Needed 60,000 times a year, two in each robotic mower, this double gear passes drive from a motor pinion to the next gear while it turns at about 600 rpm on a fixed 4 mm steel dowel. It runs between two thrust faces 13.3 mm apart, 7.6 and 7 mm across; from the first of them, the brass motor pinion (10 teeth, module 0.7, shift +0.35) spans −0.3 to 5.7 mm at a centre distance of 20.3 mm, and the next wheel, of acetal (50 teeth, module 0.8, shift −0.35) spans 6.7 to 12.3 mm at 24.4 mm. Pressure angle is 20°. The peak torque is 0.16 N m, in a closed, greased case, and the gear should run quietly.

The centre distances leave one choice of teeth: 48 at module 0.7 and 11 at module 0.8. Acetal runs quietly on steel and brass with little grease. On the next wheel it meets acetal again, a pair that wears faster and can squeak when dry, so that mesh relies on the grease in the case. A mould makes both gears in one piece, so nothing has to be pressed together.

The small gear is the critical one. At 0.16 N m and a pitch radius of 4.4 mm its teeth carry 36 N; over 5.6 mm of width, with a form factor of 0.255 for a root only 1.3 mm thick, that is about 32 MPa, which acetal bears as a peak, with its yield near 65 MPa. A profile shift of +0.35 leaves the 11 teeth with next to no undercut, and −0.35 on the large gear suits its pinion. Acetal cracks from sharp corners under repeated load, and with them the small gear's root would be only 1.2 mm thick and bear 38 MPa. So the teeth of both gears meet their roots in a radius, 0.2 mm on the small gear and 0.15 mm on the large one, which stays clear of the mating tips.

The large gear is 5 mm wide but hollowed on one side to a 2.5 mm web, with a 2 mm rim under the teeth, so that it shrinks evenly and stays round. A bore of 4.15 mm runs freely on the dowel, and a length of 12.8 mm leaves 0.5 mm of end play.

CAD program (build123d, mm):

```python
"""First gear."""

import math
from build123d import *

DRAFT = 0.6
WALL = 2.5
STAGES = [(0.7, 10, 48), (0.8, 11, 50), (1.25, 11, 41)]  # module, teeth of pinion and wheel
SHIFT, BACKLASH = 0.35, 0.12
WHEEL_ROOT, PINION_ROOT = 0.15, 0.2  # radii where the teeth meet their roots: acetal cracks from sharp corners


def polar(r, angle):
    return r * math.cos(math.radians(angle)), r * math.sin(math.radians(angle))


def turns(corners):
    """Each corner with its radius and the directions in which the outline comes and goes."""
    points = [Vector(*c[:2]) for c in corners]
    for k, c in enumerate(corners):
        yield points[k], c[2] if len(c) > 2 else 0, (points[k] - points[k - 1]).normalized(), (points[(k + 1) % len(points)] - points[k]).normalized()


def grown(corners, by):
    """The outline offset outward."""
    hand = math.copysign(1, sum(a[0] * b[1] - a[1] * b[0] for a, b in zip(corners, [*corners[1:], corners[0]])))
    out = []
    for point, r, come, go in turns(corners):
        point = point + (come + go).cross(Vector(0, 0, hand)) * (by / (1 + come.dot(go)))
        out.append((point.X, point.Y, max(r + by * hand * math.copysign(1, come.cross(go).Z), 0.1) if r else 0))
    return out


def outline(corners, z=0):
    """The lines and arcs of an outline, at height z."""
    arcs = []
    for point, r, come, go in turns(corners):
        point, half = point + Vector(0, 0, z), math.radians(come.get_angle(go)) / 2
        arcs.append((point - come * r * math.tan(half), point + (go - come).normalized() * r * (1 / math.cos(half) - 1), point + go * r * math.tan(half)) if r else (point,))
    edges = []
    for this, following in zip(arcs, [*arcs[1:], arcs[0]]):
        edges += [Edge.make_three_point_arc(*this)] if len(this) == 3 else []
        edges.append(Edge.make_line(this[-1], following[0]))
    return edges


def sketch(corners):
    return Face(Wire(outline(corners)))


def drafted(shape, z0, z1, draft=DRAFT, true_at=None):
    """An outline extruded from z0 to z1. It narrows on the way, and has its stated size at z0 or at true_at."""
    slope = math.tan(math.radians(draft)) * math.copysign(1, z1 - z0)
    low, high = sorted((z0, z1))
    by = [slope * ((z0 if true_at is None else true_at) - z) for z in (low, high)]
    if not isinstance(shape, list):
        base = Plane.XY.offset(low)
        return Solid.make_cone(shape / 2 + by[0], shape / 2 + by[1], high - low, base) if draft else Solid.make_cylinder(shape / 2, high - low, base)
    if not draft:
        return Solid.extrude(Face(Wire(outline(shape, low))), (0, 0, high - low))
    lower, upper = outline(grown(shape, by[0]), low), outline(grown(shape, by[1]), high)
    faces = [Face(Wire(lower)), Face(Wire(upper))]
    for a, b in zip(lower, upper):
        if a.geom_type == GeomType.LINE:
            faces.append(Face(Wire.make_polygon([a @ 0, a @ 1, b @ 1, b @ 0])))
        else:
            faces.append(Face.revolve(Edge.make_line(a @ 0, b @ 0), math.degrees(a.length / a.radius), Axis(a.arc_center, (a @ 0 - a.arc_center).cross(a % 0))))
    return Solid(Shell(faces))


def spun(profile):
    """A profile of (radius, height) corners revolved about z."""
    return Solid.revolve(Plane.XZ * sketch(profile), 360, Axis.Z)


def pocket(shape, z0, z1, draft=DRAFT, on=Plane.XY, true_at=None):
    add(on * drafted(shape, z0, z1, draft, true_at), mode=Mode.SUBTRACT)


def drill(d, z0, z1, on=Plane.XY):
    pocket(d, z0, z1, 0, on)


def cut(solids):
    add(solids, mode=Mode.SUBTRACT)


def teeth(module, count, shift, root_radius, phase=0.0):
    """The section of a spur gear with 20 degree involute teeth and rounded roots; at phase 0 a tooth lies on +x."""
    pitch = module * count / 2
    base, root, tip = pitch * math.cos(math.radians(20)), pitch - module * (1.25 - shift), pitch + module * (1 + shift)
    involute = lambda r: math.sqrt(max(r * r / base ** 2 - 1, 0)) - math.acos(min(base / r, 1))
    thickness = module * (math.pi / 2 + 2 * shift * math.tan(math.radians(20))) - BACKLASH
    half = lambda r: math.degrees(thickness / (2 * pitch) + involute(pitch) - involute(r))
    edges = []
    for k in range(count):
        at = lambda r, side, tooth=k: Vector(*polar(r, phase + 360 * tooth / count + side * half(r)))
        middle = (root + 1.2 * tip) / 2.2
        edges += [Edge.make_three_point_arc(at(root, -1), at(middle, -1), at(tip, -1)), Edge.make_line(at(tip, -1), at(tip, 1)),
                  Edge.make_three_point_arc(at(tip, 1), at(middle, 1), at(root, 1)), Edge.make_line(at(root, 1), at(root, -1, k + 1))]
    section = Face(Wire(edges))
    return section.fillet_2d(root_radius, [v for v in section.vertices() if math.hypot(v.X, v.Y) < pitch])


def wheel_teeth(stage, z0, z1):
    """The large gear of a stage, with a gap on +x, toward its pinion."""
    module, _, count = STAGES[stage]
    return Solid.extrude(Pos(0, 0, z0) * teeth(module, count, -SHIFT, WHEEL_ROOT, 180 / count), (0, 0, z1 - z0))


def pinion_teeth(stage, z0, z1):
    """The small gear of a stage, with a tooth on -x, toward its wheel."""
    module, count, _ = STAGES[stage]
    return Solid.extrude(Pos(0, 0, z0) * teeth(module, count, SHIFT, PINION_ROOT, 180), (0, 0, z1 - z0))


CLUSTER_HUB_R = 4.2
CLUSTERS = [(5, 12.8), (5.6, 13.6)]  # width of the wheel, and length with the pinion


def cluster_rim(stage):
    """The inner radius of a wheel's rim."""
    return STAGES[stage][0] * (STAGES[stage][2] / 2 - 1.6) - 2


stage = 0

rim, (width, length) = cluster_rim(stage), CLUSTERS[stage]
with BuildPart() as gear:
    add([wheel_teeth(stage, 0, width), pinion_teeth(stage + 1, width - 0.5, length)])
    cut(spun([(CLUSTER_HUB_R, -1), (rim + 0.1, -1), (rim, width - WALL), (CLUSTER_HUB_R + 0.1, width - WALL)]))
    drill(4.15, -1, length + 1)

result = gear.part
```
